A drone needs 40 starboard fuselage half-shells a year (mm; x aft of nose, z above ground), from x 130 to 2,566, through half width/belly/back 121/371/603 at x 170, 211/361/710 at 1,000, 176/361/660 at 1,600 and 90/378/588 at the end. Hatchways lie above z 545 to x 1,065 and above z 582 from x 1,565 to 1,800; Ø25 wing bars cross at x/z 305/450, 410/438, 2,000/487, 2,148/477, Ø50 plug openings at 358/452, 2,082/490; along the centre come a Ø8 vent (x 1,402, y 10), Ø48 filler seal (1,478), Ø12 fin pins (2,340, 2,395) and a Ø25 strut leaning 29° forward (belly, 2,275), inside a hollow fin that is glued under the belly from x 1,890 aft and reaches out to y 24 at x 1,935. The belly takes Ø10 leg bushes (x 332, 370, y 28), a Ø22 sensor (1,460, y 85), aerials (1,638, 1,858, y 16) and cover screws (1,422, 1,510, y 114), the side a latch (962/512), and an inside rail brings 1.6 kN into it from x 1,070 to 1,210.

This is a large, thin, curved shell, wanted 40 times a year, so I form it from ASA sheet in a hollow tool. The outer face lies against the tool and follows the lines, while thickness scatter goes inside, where adhesive takes it up. The split on the centre plane lets the half leave the tool sideways, and the belly slopes 2° to help.

The wall is 1.85 mm. The rail's force, spread over 140 mm, shears it at 1,600 / (140 × 1.85) = 6 MPa. The rim stops 0.09 mm short of the centre plane, which leaves half the adhesive line.

All openings are trimmed after forming. The hatchways get corners of 40 and 24 mm, because a sharp corner would start a crack. Holes for wing bars and fin pins are 1 mm over size, so the shell touches and carries neither. Ten 8 mm drains stand along the keel from x 246 to 2,215, to let water out. The first seven are at y 20. The last three, at x 1,935, 1,970 and 2,215, stand at y 40, clear of the hollow fin: at y 20 they would open into it, as it reaches out to y 24 at x 1,935 already. Two of them serve the bays behind the frames at x 1,953 and 2,197, which a row that ends at x 1,935 would leave without a drain. So far out, they leave up to 2 mm of water at the keel. The port half needs the same three, mirrored, and I ask its designer for them.

The model, in build123d:

```python
"""Fuselage starboard."""

import math
from functools import cache
from typing import NamedTuple
from build123d import *

class Panel(NamedTuple):
    """A wing or fin: x along the chord, y along the span, z through the thickness."""
    at: Location
    rows: tuple  # station, leading edge, trailing edge, % of the chord above and below it
    rounds: tuple  # share of the chord over which the upper and the lower side are curved
    beads: tuple = (0.3, 0.3)  # what their walls gain in the leading edge


class Wing(NamedTuple):
    """What lies inside a wing."""
    panel: Panel
    joiners: tuple  # (x, z) in the airframe
    joiner_walls: tuple  # of the main and the aft one; none on a carbon rod
    sleeve: tuple  # from y to y
    lock: float  # y of the wing bolts
    plug: tuple  # x, z in the airframe
    web: float  # y of the fuselage's spar web
    spar: tuple  # x and z at station 0, and their drift for each mm of span
    tubes: tuple  # stations at which root, mid and tip spar begin
    lengths: tuple  # of root and mid spar, which lie one inside the other
    doublers: tuple  # first station and length of each tube over the root spar, from the inside out
    ribs: tuple  # stations
    boom_rib: float  # thickness
    bolts: tuple  # x of the boom's bolts
    grips: tuple  # of the end block under their heads
    feet: tuple  # of the saddle, down to the boom rib
    bush: tuple  # diameter and wall of the tubes that bear their preload
    contacts: tuple  # x and z of the boom's seat, and the way from the wing to the boom


SKIN_BOND = 0.16
RIM = 0.09  # half the adhesive line between two skins
SPILL = 8  # skins are formed so far past their rims
LENGTH = 2566
HULL_WALL = 1.85
HULL = [  # x, half width, belly, back
    (0, 0, 471, 471), (25, 44, 424, 514), (80, 82, 390, 553), (170, 121, 371, 603), (300, 159, 364, 653),
    (500, 194, 362, 693), (750, 210, 361, 712), (1000, 211, 361, 710), (1300, 198, 361, 690),
    (1600, 176, 361, 660), (1900, 149, 361, 631), (2200, 122, 365, 610), (LENGTH, 90, 378, 588)]
HULL_WAIST = 0.355  # height of the widest line, as a share of the depth
HULL_FULL = (2.1, 3.4)  # fullness above and below it
DRAFT = math.tan(math.radians(2))  # of the belly and the booms' crests
NOSE_END = 130
SILL = 545
HATCH = (NOSE_END, 1065, SILL, 40)  # front, rear, sill, corner
BAY_HATCH = (1565, 1800, 582, 24)
FILLER_X = 1478
HOOD_X = 1402
VENT = 8
VENT_Y = 10
AERIALS = ((1638, 7, 200), (1858, 4, 100))  # x, diameter, length
AERIAL_Y = 16
LATCH_X, LATCH_Z, LATCH_SCREWS = 962, 512, 22
BELLY_SCREWS = [(x, 114) for x in (1422, 1510)]  # x, y
BELLY_PORT, BELLY_PORT_D = (1460, 85), 22  # altimeter to starboard, the tank bay's lower vent to port
DRAINS, DRAIN_Y, DRAIN_D = (246, 446, 710, 1054, 1147, 1337, 1536), 20, 8
FIN_DRAINS, FIN_DRAIN_Y = (1935, 1970, 2215), 40  # beside the lower fin, which would cover them at DRAIN_Y
RUDDER_LEAD = (2358, -7)
FRONT_PANEL = Panel(Pos(0, 0, 475) * Rot(-2.6, 0, 0) * Rot(0, 5, 0), (
    (100, 156, 960, 12, 2.4), (195, 183, 835, 13, 2.9), (250, 191, 680, 13.5, 3.6), (320, 192, 548, 13.5, 4.5), (400, 182, 455, 12, 5.2),
    (470, 167, 402, 10.4, 5.5), (540, 150, 375, 9.5, 5.5), (700, 110, 325, 9.5, 5.5), (1020, 30, 225, 9.5, 5.5), (1340, -50, 125, 9.5, 5.5),
    (1580, -110, 50, 9.5, 5.5), (1665, -130, 25, 9.5, 5.5), (1720, -117, 12, 9, 5), (1758, -68, 5, 6.5, 4), (1776, -18, 4, 1, 1)), (0.8, 0.28))
REAR_PANEL = Panel(Pos(2000, 0, 465) * Rot(1.5, 0, 0) * Rot(0, 3, 0), (
    (80, -385, 380, 11, 4.6), (165, -282, 356, 12, 5), (240, -200, 336, 12.5, 5.2), (320, -138, 314, 12, 5.4), (420, -96, 289, 11.2, 5.5),
    (550, -62, 260, 10.2, 5.5), (720, -39, 234, 9.6, 5.5), (900, -29, 224, 9.5, 5.5), (1100, -17, 224, 9.5, 5.5), (1600, 13, 224, 9.5, 5.5),
    (2100, 43, 224, 9.5, 5.5), (2360, 59, 224, 9.5, 5.5), (2440, 76, 231, 9.5, 5.5), (2500, 112, 240, 8.5, 5), (2535, 168, 247, 6, 4), (2550, 228, 251, 1, 1)), (0.8, 0.28), (0.4, 0.3))
FIN_PINS = (2340, 2395)  # x
FIN_PIN = (12, 2, 530, 742)  # diameter, wall, from z to z
STRUT = (20, 3.9, (2470, 15), 29, 510)  # diameter, wall, (x, z) of its foot, rake, length from there
STRUT_SLEEVE = (25, 2.4, 325)  # over it, up to the upper yoke: diameter, wall, length
FRONT_SEAT = (235, 462)  # the boom sits on its saddle ahead of this x, at this z
REAR_SEAT = (1975, 474)
FRONT = Wing(FRONT_PANEL, ((305, 450), (410, 438)), (3.5, 2.5), (188, 318), 245, (358, 452), 100, (322, 4.4, -0.236, -0.0003), (188, 188, 990), (780, 1060), ((208, 370),),
             (575, 995, 1270, 1520), 33, (90, 172), (10.5, 19), (28, 35.5), (10, 1.7), (131, FRONT_SEAT[1] - SKIN_BOND, 1))
REAR = Wing(REAR_PANEL, ((2000, 487), (2148, 477)), (None, 2.5), (153, 428), 228, (2082, 490), 65, (28, 8, 0.0265, -0.0018), (753, 1050, 1726), (770, 880),
            ((550, 600), (153, 700), (280, 370)), (750, 1155, 1754, 2335), 20, (2085, 2130), (10.5, 10.5), (7.5, 7.5), (14, 2.5), (2014, REAR_SEAT[1] + SKIN_BOND, -1))
WINGS = (FRONT, REAR)
JOINER_D = 25
SOCKET_HOLE = 50  # under a wing's root: the socket and its screws come out through it
LEG = (318, 66, 8)  # front edge, width, thickness
LEG_BOLTS = [(LEG[0] + LEG[1] / 2 + x, y) for x in (-19, 19) for y in (-28, 28)]
LEG_BUSH = (10, 1.7)  # diameter, wall
FILLER_HOLE = 48


def through(rows, at):
    """The values at a station, on a smooth curve through the rows that never overshoots them."""
    k = max(0, min(len(rows) - 2, sum(row[0] <= at for row in rows) - 1))
    step = rows[k + 1][0] - rows[k][0]
    t, values = (at - rows[k][0]) / step, []
    for i in range(1, len(rows[0])):
        spans = [(rows[j + 1][0] - rows[j][0], rows[j + 1][i] - rows[j][i]) for j in (max(k - 1, 0), k, min(k + 1, len(rows) - 2))]
        p, q = (3 * (g + h) / ((2 * h + g) * g / a + (h + 2 * g) * h / b) if a * b > 0 else 0 for (g, a), (h, b) in zip(spans, spans[1:]))
        values.append((1 + 2 * t) * (1 - t) ** 2 * rows[k][i] + t * t * (3 - 2 * t) * rows[k + 1][i] + step * t * (1 - t) * ((1 - t) * p - t * q))
    return values


def spaced(a, b, count):
    return [a + (b - a) * k / count for k in range(count + 1)]


def crossing(function, a, b, halvings=26):
    """Where the function passes through zero between a and b."""
    sign = function(b) > 0
    for _ in range(halvings):
        a, b = (a, (a + b) / 2) if (function((a + b) / 2) > 0) == sign else ((a + b) / 2, b)
    return (a + b) / 2


def on(location, *point):
    return tuple((location * Pos(*point)).position)


def facing(point, way, across=None):
    """The place at a point whose z axis looks that way."""
    return Location(Plane(tuple(point), x_dir=across, z_dir=tuple(way)))


def opposite(place):
    """The same place on the port side, for a piece that is symmetric in its y, or mirrored."""
    plane = Plane(place)
    origin, x, z = ((v.X, -v.Y, v.Z) for v in (plane.origin, plane.x_dir, plane.z_dir))
    return facing(origin, z, x)


def both(*places):
    """Those places to starboard, then to port."""
    return [*places, *map(opposite, places)]


def other_hand(piece, about=Plane.XZ):
    with BuildPart() as twin:
        add(piece)
        mirror(about=about, mode=Mode.REPLACE)
    return twin.part


def block(xs, ys, zs):
    return Solid.make_box(xs[1] - xs[0], ys[1] - ys[0], zs[1] - zs[0], Plane((xs[0], ys[0], zs[0])))


def rod(start, way, diameter, length):
    return Solid.make_cylinder(diameter / 2, length, Plane(tuple(start), z_dir=tuple(way)))


def spline(points, closed=False):
    points = [Vector(p) for p in points]
    tangents = [(points[1] - points[-1]) / 2] * 2 if closed else None
    return Edge.make_spline(points + points[:closed], tangents, parameters=list(range(len(points) + closed)), scale=False)


def capped(points, *corners):
    """A section: a curve through the points, closed by straight lines over the corners."""
    ends = [points[-1], *corners, points[0]]
    return Face(Wire([spline(points), *(Edge.make_line(a, b) for a, b in zip(ends, ends[1:]))]))


def moved(point, station, u, depth):
    """A section's point, moved to its left by depth as measured square to the surface."""
    at, drop, n, m = station, 0, 0, 0
    for _ in range(3 if depth else 0):
        (a, b), (c, d), (e, f), (g, h) = point(at, u - 1e-4), point(at, u + 1e-4), point(at - 0.1, u), point(at + 0.1, u)
        n, m = ((b - d) / math.hypot(c - a, d - b), (c - a) / math.hypot(c - a, d - b))
        slope = ((g - e) * n + (h - f) * m) / 0.2
        drop = depth / math.hypot(1, slope)
        at = station + slope * drop
    a, b = point(at, u)
    return a + n * drop, b + m * drop


def oval(half, low, waist, high, full, drafts, turn):
    """A point (y, z) of a fuselage or boom section; turn counts from the port side, through the belly."""
    c, s = -math.cos(turn * math.tau), -math.sin(turn * math.tau)
    power = full[s < 0]
    r = (abs(c) ** power + abs(s) ** power) ** (-1 / power)
    y = half * r * c
    return y, waist + r * s * ((high - waist if s > 0 else waist - low) - drafts[s < 0] * abs(y))


@cache
def hull_section(x):
    half, low, high = through([(math.sqrt(row[0]), *row[1:]) for row in HULL], math.sqrt(x))
    return half, low, low + HULL_WAIST * (high - low), high, HULL_FULL, (0, DRAFT)


def girth(section, x, depth, turns):
    return [(x, *moved(lambda at, turn: oval(*section(at), turn), x, turn, depth)) for turn in turns]


def half_body(section, places, depth):
    """The starboard half of a body, depth under its surface; it spills over the middle plane."""
    sections = []
    for x in places:
        points, spill, flare = girth(section, x, depth, spaced(0.25, 0.75, 24)), SPILL + depth, SPILL * DRAFT * (not depth)
        sections.append(capped(points, (x, -spill, points[-1][2] + flare), (x, -spill, points[0][2] - flare)))
    with BuildPart() as body:
        loft(sections)
    return body.part


def hull_gap(point):
    """About how far a point of the airframe lies outside the fuselage."""
    def level(x, y, z):
        half, low, waist, high, full, _ = hull_section(x)
        power = full[z < waist]
        return (abs(y / half) ** power + abs((z - waist) / (high - waist if z > waist else waist - low - DRAFT * abs(y))) ** power) ** (1 / power) - 1
    x, y, z = point
    here = level(x, y, z)
    return here / math.hypot(level(x + 0.1, y, z) - here, level(x, y + 0.1, z) - here, level(x, y, z + 0.1) - here) / 10


def hull_side(x, z, depth=0.0):
    """y of the fuselage's side, depth under its surface."""
    return crossing(lambda y: hull_gap((x, y, z)) + depth, 1, 300)


def hull_height(x, y, way, depth=0.0):
    """z of its back (way 1) or belly (way -1)."""
    return crossing(lambda z: hull_gap((x, y, z)) + depth, hull_section(x)[2] + 20 * way, 480 + 300 * way)


def on_hull(x, z):
    """The place on the starboard side whose z looks out and whose x runs up the side."""
    point = Vector(x, hull_side(x, z, -RIM), z)
    up, aft = (Vector(x + a, hull_side(x + a, z + b), z + b) - Vector(x - a, hull_side(x - a, z - b), z - b) for a, b in ((0, 1), (1, 0)))
    return facing(point, up.cross(aft), up)


def belly_screws():
    """Their places on the starboard skin."""
    return [on_hull(x, hull_height(x, y, -1)) for x, y in BELLY_SCREWS]


def strut_x(z):
    return STRUT[2][0] - (z - STRUT[2][1]) * math.tan(math.radians(STRUT[3]))


def hull_cavity(depth=0.0):
    return half_body(hull_section, [t * t for t in spaced(math.sqrt(NOSE_END - 30 - depth), math.sqrt(LENGTH + 30 + depth), 30)], depth)


@cache
def hull_blank():
    outer, inner = hull_cavity(), hull_cavity(HULL_WALL)
    with BuildPart() as blank:
        add(outer)
        add(inner, mode=Mode.SUBTRACT)
        add(block((NOSE_END + RIM, LENGTH), (RIM, 300), (300, 800)), mode=Mode.INTERSECT)
    return blank.part


def hull_cuts():
    """The two hatchways as (x, z), seen from the side."""
    with BuildSketch() as cuts:
        for front, rear, sill, corner in (HATCH, BAY_HATCH):
            front -= 100 * (front == NOSE_END)
            with Locations(((front + rear) / 2, sill + 150)):
                RectangleRounded(rear - front, 300, corner)
    return cuts.sketch


def hull_holes(side):
    """The holes that are drilled in a fuselage half: (point on the skin, way in, diameter)."""
    holes = []
    for wing in WINGS:
        holes += [((x, side * hull_side(x, z), z), (0, -side, 0), d) for (x, z), d in ((wing.joiners[0], JOINER_D + 1), (wing.joiners[1], JOINER_D + 1), (wing.plug, SOCKET_HOLE))]
    foot = both(on_hull(LATCH_X, LATCH_Z))[side < 0]
    holes += [(on(foot, 0, way * LATCH_SCREWS / 2, 0), tuple(-Plane(foot).z_dir), 3.2) for way in (-1, 1)]
    holes += [(tuple(place.position), tuple(-Plane(place).z_dir), 3.2) for place in both(*belly_screws()) if place.position.Y * side > 0]
    below = [(*spot, LEG_BUSH[0] + 0.5) for spot in LEG_BOLTS] + [(BELLY_PORT[0], side * BELLY_PORT[1], BELLY_PORT_D + 1)] + [(x, AERIAL_Y, 6.6) for x, _, _ in AERIALS]
    below += [(*RUDDER_LEAD, 8), *((x, side * DRAIN_Y, DRAIN_D) for x in DRAINS), *((x, side * FIN_DRAIN_Y, DRAIN_D) for x in FIN_DRAINS)]
    holes += [((x, y, hull_height(x, y, -1)), (0, 0, 1), d) for x, y, d in below if y * side > 0]
    holes += [((x, 0, hull_height(x, 0, 1)), (0, 0, -1), d) for x, d in ((FILLER_X, FILLER_HOLE), *((x, FIN_PIN[0] + 1) for x in FIN_PINS))]
    holes += [((HOOD_X, side * VENT_Y, hull_height(HOOD_X, VENT_Y, 1)), (0, 0, -1), VENT)]
    z, rake = crossing(lambda z: hull_gap((strut_x(z), 0, z)), 330, 420), math.radians(STRUT[3])
    return holes + [((strut_x(z), 0, z), (-math.sin(rake), 0, math.cos(rake)), STRUT_SLEEVE[0] + 1)]


def bores(holes):
    """Those holes as solids that pass through a skin."""
    return [rod(Vector(point) - Vector(way) * d * 0.7, way, d, 1.4 * d + 4).rotate(Axis(point, way), 90) for point, way, d in holes]


side = 1

blank, cuts, holes = hull_blank() if side > 0 else other_hand(hull_blank()), hull_cuts(), bores(hull_holes(side))
with BuildPart() as half:
    add(blank)
    extrude(Plane.XZ * cuts, amount=300, both=True, mode=Mode.SUBTRACT)
    add(holes, mode=Mode.SUBTRACT)

result = half.part
```
